- Job: the last upright in a welded side frame of a foam cutter's base. It also holds one corner leg of the bed.
- Heights from the floor: the lower chord's top face is at 80 mm and the upper chord's underside at 270 mm. Both chords are 60 mm wide, and the part is welded between them.
- Two M10 bolts cross it horizontally, square to the frame, at 130 and 220 mm. Each runs in a welded steel sleeve, 16 mm outside and 60 mm long, that ends flush with both side faces.
- Load: each bolt clamps with about 25 kN. The bed corner may put 2.2 kN downwards on the pair.
- Dry hall, foam dust.
- 240 a year.

The part fills a 190 mm gap between two 60 mm chords and passes two clamped bolts. Sawn 60 x 60 x 4 square tube in S235 suits this: it sits flush with the chords, welds all round and needs only two square cuts.

The 2.2 kN from the bed is small. On the 730 mm² of steel left beside a hole it gives about 3 MPa. The bolts matter more, because 25 kN on a hollow tube would press its 4 mm walls inwards. The holes are therefore 16 mm, to take the sleeves, and go through both walls. The sleeves then carry the clamp force from face to face. With a bore of 11 mm each has 106 mm² of steel, so 25 kN gives 236 MPa. That is the yield of S235, with nothing to spare, so the sleeves' designer is asked to cut them from E355 tube, 16 x 2.5 mm. It yields at 355 MPa, which leaves about a third in hand, and the holes stay as they are.

The holes lie 45 mm above and below the middle. That leaves 42 mm from the edge of each hole to the nearer end, so the end welds stay clear of them. A drilling jig keeps the two walls in line. The part is painted with the finished frame.

The part in CadQuery (millimetres):

```python
"""Ladder end. z = 0 is the middle of its height, 175 mm above the floor; the bolts run along x."""

import cadquery as cq

CLEAR = {4: 4.5, 5: 5.5, 6: 6.6, 8: 9, 10: 11, 12: 13}  # clearance holes by bolt
TUBE = 60
WALL = 4
FLOOR_GAP, LADDER_TOP = 20, 330
BOTTOM_Z, TOP_Z = FLOOR_GAP + TUBE / 2, LADDER_TOP - TUBE / 2
RUNG, RUNG_Z = TOP_Z - BOTTOM_Z - TUBE, (TOP_Z + BOTTOM_Z) / 2
LEG_BOLT_ZS = (130, 220)
CRUSH_WALL = {8: 1.5, 10: 2.5}  # by bolt: tubes welded through a hollow section, where a bolt would crush it; here of E355
CRUSH_HOLE = {d: CLEAR[d] + 2 * wall for d, wall in CRUSH_WALL.items()}


def hollow(w, h, wall, length):
    """A cold-formed tube along z."""
    bore = cq.Workplane("XY").box(w - 2 * wall, h - 2 * wall, length).edges("|Z").fillet(wall)
    return cq.Workplane("XY").box(w, h, length).edges("|Z").fillet(2 * wall).cut(bore)


holes = (
    cq.Workplane("YZ")
    .pushPoints([(0, z - RUNG_Z) for z in LEG_BOLT_ZS])
    .circle(CRUSH_HOLE[10] / 2)
    .extrude(TUBE, both=True)
)
upright = hollow(TUBE, TUBE, WALL, RUNG).cut(holes)

result = upright
```
